Each side of a welded aluminium boat needs a lengthwise stiffener inside its 4 mm side plate, at 700 mm above the keel. The plate's inside there lies about 530 mm from the centreline at the transom, 630 at 2,100 mm forward and 390 at 3,800. Unsupported, the plate is about 530 mm high amidships. Bulkheads cross at 905, 1,720, 2,535, 2,990 and 3,760 mm and can be notched. Between 2,540 and 2,870 mm a step for the sail's mast lies on both stiffeners and loads them with 6 kN sideways between them. The bilge is damp and salty. The yard builds 24 boats a year, so it needs 48.

The side plate curves in plan, and a straight flat bar would have to be bent on edge to follow it. I cut the curve from 5 mm 5052 plate by laser instead, as a level strip 50 mm wide with its outer edge on the plating. Nothing is bent, and the same blank turned over serves the other side.

It splits the 530 mm side panel into about 326 and 198 mm. Panel stress goes with the square of the height, so the plate sees about 2.6 times less. The strip runs unbroken from the transom to 40 mm past the face of the last bulkhead, through notches.

Lying level, it also gives the mast step a ledge to be welded on. The step's 3 kN a side meets the strip edgewise. The strip, with the plating as its flange, carries it as a beam to the bulkheads at 2,535 and 2,990 mm. Spread over the step's 330 mm it bends the strip with about 0.2 kN m. With 80 mm of plating counted in, that is some 50 MPa, where 5052 softened by welding yields at about 65.

The part in CadQuery (millimetres):

```python
"""Stringer, port side. x runs forward from the transom and y to port from the centreline; z = 0 is the strip's underside, 700 above the keel."""

import math
import cadquery as cq

SKIN = 4
ROOT_GAP = 0.15
TOPSIDE = (81, (0, 554, 829), (1230, 647, 711, -45, 10400), (2790, 620, 668, -14, 4500), (3450, 500, 613, -41, 2200), (4090, 344, 569, -37, 1500), (4500, 22, 544))
BOW_BULKHEAD_X = 3760
STRINGER_Z, STRINGER_W, STRINGER_T = 700, 50, 5
SAIL_X = 2740


def steps(a, b, count):
    return [a + (b - a) * k / count for k in range(count + 1)]


def rolls(plate):
    """Each roll of a plate: the plane in which it starts (y along the roll, z inboard), its angle and its outside radius."""
    tilt, *rows = plate
    points = [cq.Vector(*row[:3]) for row in rows]
    ways = [(b - a).normalized() for a, b in zip(points, points[1:])]
    line, found = cq.Vector(0, math.cos(math.radians(tilt)), math.sin(math.radians(tilt))), []
    for corner, before, after, (*_, skew, radius) in zip(points[1:], ways, ways[1:], rows[1:]):
        inward = before.cross(line).normalized()
        line = inward.cross(before) * math.cos(math.radians(skew)) + before * math.sin(math.radians(skew))
        onward, angle = line.cross(inward), inward.getAngle(after.cross(line))
        found.append((cq.Plane(corner - onward * (radius * math.tan(angle / 2)), onward, inward), angle, radius))
    return found


def plating(plate, depth=0.0, reach=(0, 0, 0)):
    """The surface that lies depth inside a plate's outside; with reach, the one from which a square edge that long clears it."""
    bends = rolls(plate)

    def surface(point):
        for start, angle, radius in bends:
            along, inward = ((point - start.origin).dot(way) for way in (start.xDir, start.zDir))
            turn = min(max(math.atan2(along, radius - inward), 0), angle)
            if turn < angle:
                break
        out = start.xDir * math.sin(turn) - start.zDir * math.cos(turn)
        return along * math.sin(turn) + (radius - inward) * math.cos(turn) - radius + depth + max(out.dot(cq.Vector(*reach)), 0), out

    return surface


def flat(origin, normal):
    origin, normal = cq.Vector(*origin), cq.Vector(*normal).normalized()
    return lambda point: ((point - origin).dot(normal), normal)


def station(x):
    return flat((x, 0, 0), (1, 0, 0))


def meet(*surfaces):
    """The point that three surfaces share."""
    point, step = cq.Vector(SAIL_X, 0, STRINGER_Z), cq.Vector(1, 0, 0)
    while step.Length > 1e-6:
        (a, u), (b, v), (c, w) = (surface(point) for surface in surfaces)
        step = (v.cross(w) * a + w.cross(u) * b + u.cross(v) * c) * (1 / u.dot(v.cross(w)))
        point = point - step
    return point


def half_breadth(x):
    """Of the topsides at the stringer, less the root gap."""
    return meet(plating(TOPSIDE, SKIN + ROOT_GAP, (0, 0, STRINGER_T)), station(x), flat((0, 0, STRINGER_Z), (0, 0, 1))).y


def make_stringer():
    edge = [(x, half_breadth(x)) for x in steps(0, BOW_BULKHEAD_X + 40, 100)]
    inner = [(x, y - STRINGER_W) for x, y in reversed(edge)]
    return (
        cq.Workplane("XY")
        .spline(edge)
        .lineTo(*inner[0])
        .spline(inner[1:], includeCurrent=True)
        .close()
        .extrude(STRINGER_T)
    )


result = make_stringer()
```
